Front of a table tennis robot's throwing head, with the opening through which the balls leave. Positions are from the opening's axis and the front surface.

- Balls of 40 to 40.6 mm come from two wheels at up to 23 m/s and must not touch the opening's edge.
- Wheels: 50 mm across, 10 wide, on the vertical middle plane, 47 mm behind the front, 44 above and below the axis.
- Head: two shell halves with 2 mm walls meet on that plane. Their front edge is 3 mm behind the front surface, 80 mm wide at the axis, 48 at the ends, 151 high.
- Fixing: the halves' screws, 2.9 mm, cross the middle plane 21 mm behind the front, 30 above and below the axis. The bosses leave a gap of 2.5 mm there. No screws may show in front.
- The head is turned by hand in quarter turns, and the player must see which is set.
- 5,000 a year.

With no screws allowed in front, the plate is held from behind. Two tabs 2.5 mm thick reach back into the gap between the bosses, and the screws that close the head pass through them. The tabs' corners are rounded and clear the wheels by about 1 mm.

It is an ABS injection moulding, 3 mm thick and shaped like the head's front. A lip 2.5 mm deep sits inside the shell's walls and keeps the edges flush.

The muzzle is a tube 24.5 mm deep. Its bore is 46 mm in front and 45.2 at the narrowest, so the largest ball has 2.3 mm all round. The inner end flares, so a ball that leaves the wheels slightly off line is led in instead of striking an edge.

Round the opening lies a shallow ring 63 mm across, with a single small triangle, 2.5 mm high, that stands above the opening when the head is upright and so shows which way the head is turned. Four of them at quarter turns would look the same at every setting, and the plate's shape tells only upright from lying, not a turn to the left from one to the right. The plate also fits upside down, which would swap left and right, so it must be fitted with this mark on top when the head is upright. The front edges are rounded by 1.2 mm.

The model, in build123d:

```python
"""Face plate. The muzzle; its two tabs are clamped between the head's halves."""

import math
from build123d import *

DRAFT, RIB_DRAFT = 1, 0.6
CLEAR = 3.2
WALL = 2
HEAD_H = 76
HEAD_W = 40
HEAD_TIP = 24
HEAD_FLAT = 14
FACE_T = 3
MUZZLE_D, MUZZLE_LENGTH, DIAL_D = 46, 24.5, 63
HEAD_SCREWS = ((21, 30), (77, 48))
TAB_HALF = 1.25
MUZZLE_LEAD = 1.2


def tan(angle):
    return math.tan(math.radians(angle))


def lean(height, draft=RIB_DRAFT):
    """How far a drafted face moves over that height."""
    return height * tan(draft)


def polar(radius, angle, about=(0, 0)):
    return (about[0] + radius * math.cos(math.radians(angle)), about[1] + radius * math.sin(math.radians(angle)))


ADD = Mode.ADD
CUT = Mode.SUBTRACT
APART = Mode.PRIVATE


def level(axis, at):
    return {"x": Plane.YZ.offset(at), "y": Plane.XZ.offset(-at), "z": Plane.XY.offset(at)}[axis]


def oblong(u0, u1, v0, v1, radius=0):
    return [(u0, v0, radius), (u1, v0, radius), (u1, v1, radius), (u0, v1, radius)]


def mirrored(half):
    """An outline that is symmetric about u = 0, from its right half."""
    return half + [(-c[0], *c[1:]) for c in half[::-1] if c[0]]


def outline(corners, inset=0):
    """A sketch through corners (u, v) or (u, v, radius), with all edges moved inward by inset."""
    if sum(a[0] * b[1] - a[1] * b[0] for a, b in zip(corners, corners[1:] + corners[:1])) < 0:
        corners = corners[::-1]
    points, moved = [Vector(*c[:2]) for c in corners], []
    for k, corner in enumerate(corners):
        a, b = (points[k] - points[k - 1]).normalized(), (points[(k + 1) % len(points)] - points[k]).normalized()
        radius = corner[2] and max(corner[2] - inset * math.copysign(1, a.cross(b).Z), 1) if len(corner) > 2 else 0
        moved.append((points[k] + Vector(-a.Y - b.Y, a.X + b.X) * (inset / (1 + a.dot(b))), radius))
    with BuildSketch() as sketch:
        Polygon(*[point for point, _ in moved], align=None)
        for point, radius in moved:
            if radius:
                fillet(sketch.vertices().sort_by_distance(point)[0], radius)
    return sketch.sketch


def prism(axis, corners, start, end, inset=0, draft=0, mode=ADD):
    """Extrudes an outline along an axis; with draft it narrows toward the end."""
    plane = level(axis, start)
    if (level(axis, end).origin - plane.origin).dot(plane.z_dir) < 0:
        plane, corners = plane.reverse(), [(c[0], -c[1], *c[2:]) for c in corners]
    with BuildPart() as part:
        extrude(outline(corners, inset), abs(end - start), dir=(0, 0, 1), taper=draft)
    return feature(plane.location * part.part, mode)


def pegs(axis, spots, root, tip, d, mode=ADD, draft=RIB_DRAFT, within=None):
    """Round bosses or cored holes, d across at the tip."""
    made, length = [], abs(tip - root)
    for spot in spots:
        start, end = (level(axis, at).from_local_coords(spot) for at in (root, tip))
        plane = Plane(start, z_dir=end - start)
        peg = Solid.make_cone(d / 2 + lean(length, draft), d / 2, length, plane) if draft else Solid.make_cylinder(d / 2, length, plane)
        made.append(feature(peg & within if within else peg, mode))
    return made


def holes(axis, spots, start, end, d, mode=CUT):
    return pegs(axis, spots, start, end, d, mode, 0)


def turned(corners, about=Axis.Z, arc=360, mode=ADD):
    """Revolves an outline of (radius, height) about z, or of (radius, y) about y."""
    return revolve((Plane.XZ if about == Axis.Z else Plane.XY) * outline(corners), about, arc, mode=mode)


def feature(shape, mode):
    if mode != APART:
        add(shape, mode=mode)
    return shape


HEAD_EDGE = HEAD_H - lean(HEAD_TIP, DRAFT)
FACE = mirrored([(HEAD_TIP, -HEAD_EDGE, 3.5), (HEAD_W, -HEAD_FLAT), (HEAD_W, HEAD_FLAT), (HEAD_TIP, HEAD_EDGE, 3.5)])

y, z = HEAD_SCREWS[0]
with BuildPart() as plate:
    prism("y", FACE, FACE_T, 0, draft=1.5)
    fillet(plate.faces().sort_by(Axis.Y)[0].edges(), 1.2)
    prism("y", FACE, FACE_T, FACE_T + 2.5, WALL + 0.4)  # locating lip
    prism("y", FACE, FACE_T, FACE_T + 2.5, WALL + 1.8, mode=CUT)
    pegs("y", [(0, 0)], FACE_T, MUZZLE_LENGTH, MUZZLE_D + 3.4)
    tabs = prism("y", oblong(-TAB_HALF, TAB_HALF, -z - 4, z + 4), FACE_T, MUZZLE_LENGTH, -lean(y - FACE_T - 1), RIB_DRAFT, APART)
    add(tabs & prism("x", [(0, -z - 4), (y + 3.4, -z - 3.4, 3.3), (y + 3.4, z + 3.4, 3.3), (0, z + 4)], -5, 5, mode=APART))
    turned([(0, -1), (DIAL_D / 2, -1), (DIAL_D / 2, 0.6), (MUZZLE_D / 2 + 0.8, 0.6), (MUZZLE_D / 2, 1.4),
            (MUZZLE_D / 2 - 0.4, MUZZLE_LENGTH - 2 * MUZZLE_LEAD), (MUZZLE_D / 2 - 0.4 + MUZZLE_LEAD, MUZZLE_LENGTH), (0, MUZZLE_LENGTH)], Axis.Y, mode=CUT)
    prism("y", [polar(30.5, 90), polar(28, 93.5), polar(28, 86.5)], 0, 1, mode=CUT)  # spin mark, on top when the head is upright
    holes("x", [(y, z), (y, -z)], -5, 5, CLEAR)

result = plate.part
```
